Robots hold this gripper by its tail. Design the piece that joins the gripper's body to the robot's tool holder and keeps the rear air chamber's cap in place.

Body side, measured from the centre of its 20 × 10 mm rear face: a 7 mm recess, with the cap 1 mm down, and M2 threads 5 mm deep at (7, 2.1) and (−7, −2.1), with x to the left and z up as you look at that face. The cap pushes back with 27 N. M2 × 6 socket screws are stocked.

Holder side: an 8 mm H8 socket for a 12 mm shank, with a set screw about 5 mm in. The shank must still draw out after the screw has marked it.

The worst load is a 50 N knock across the thickness, 49.8 mm in front of the rear face. Stay within 25 × 11 mm. 5,000 a year.

One piece of 6061-T6 does both jobs: a plate of the body's section with a shank behind and a pilot in front. It is sawn from flat bar, turned at both ends so that they line up, drilled and anodised.

The shank is turned to 7.97 mm, which leaves room for the coating within an 8 f8 fit. Between 2.8 and 7 mm from the plate it drops to 7.7 mm, so a burr from the set screw stays below the sliding surface. Held only beyond that band, the knock gives 50 × 60.8/(π × 7.7³/32) = 68 MPa.

The pilot is 6.94 × 1 mm and backs the cap. The plate is 4 mm thick with counterbores 2.2 mm deep, which sink the screw heads and leave 4.2 mm of thread in the body. The knock pulls on one of those screws with about 50 × 49.8 × 7.1/(7.1² + 2.9²) = 300 N, so that joint needs a test.

The model, in build123d:

```python
"""End boss."""

from build123d import *

WIDTH = 20
HEIGHT = 10
RECESS_D = 7
PILOT_L = 1
M2 = 2
M1_6 = 1.6
CLEAR_HOLE = {M2: 2.2, M1_6: 1.7}
PLAY = 0.06
PLATE_T, BOSS_D, BOSS_L = 4, 7.97, 12  # anodised, the shank is 8 f8 (ISO 286) and slides into an 8 H8 bore
BAND_D, BAND_FROM, BAND_TO, BOSS_CHAMFER = 7.7, 2.8, 7, 0.2
BOSS_SCREWS = [(7, 2.1), (-7, -2.1)]  # (x, z), in line with the body's threads
BOSS_CBORE = 4.2
BOSS_CBORE_DEPTH = 2.2
BELOW = (Align.CENTER, Align.CENTER, Align.MAX)
ABOVE = (Align.CENTER, Align.CENTER, Align.MIN)


def facing(way, points):
    """Places on a face whose outward normal is way."""
    return Locations(*[Plane(point, z_dir=way) for point in points])


def flat_hole(d, depth):
    Cylinder(d / 2, depth, align=BELOW, mode=Mode.SUBTRACT)


def turned(profile, mode=Mode.ADD):
    """Revolves (radius, y) points about the y axis."""
    revolve(Face(Wire.make_polygon(profile)), Axis.Y, mode=mode)


def groove(y, width, root, rim):
    """A ring groove that starts at y."""
    turned([(root / 2, y), (rim / 2, y), (rim / 2, y + width), (root / 2, y + width)], Mode.SUBTRACT)


with BuildPart() as boss:
    Box(WIDTH, PLATE_T, HEIGHT, align=(Align.CENTER, Align.MIN, Align.CENTER))
    with facing((0, 1, 0), [(0, PLATE_T, 0)]):
        Cylinder(BOSS_D / 2, BOSS_L, align=ABOVE)
    chamfer(boss.edges().sort_by(Axis.Y)[-1], BOSS_CHAMFER)
    groove(PLATE_T + BAND_FROM, BAND_TO - BAND_FROM, BAND_D, HEIGHT)
    with facing((0, -1, 0), [(0, 0, 0)]):
        Cylinder((RECESS_D - PLAY) / 2, PILOT_L, align=ABOVE)
    with facing((0, 1, 0), [(x, PLATE_T, z) for x, z in BOSS_SCREWS]):
        flat_hole(CLEAR_HOLE[M2], PLATE_T)
        flat_hole(BOSS_CBORE, BOSS_CBORE_DEPTH)

result = boss.part
```
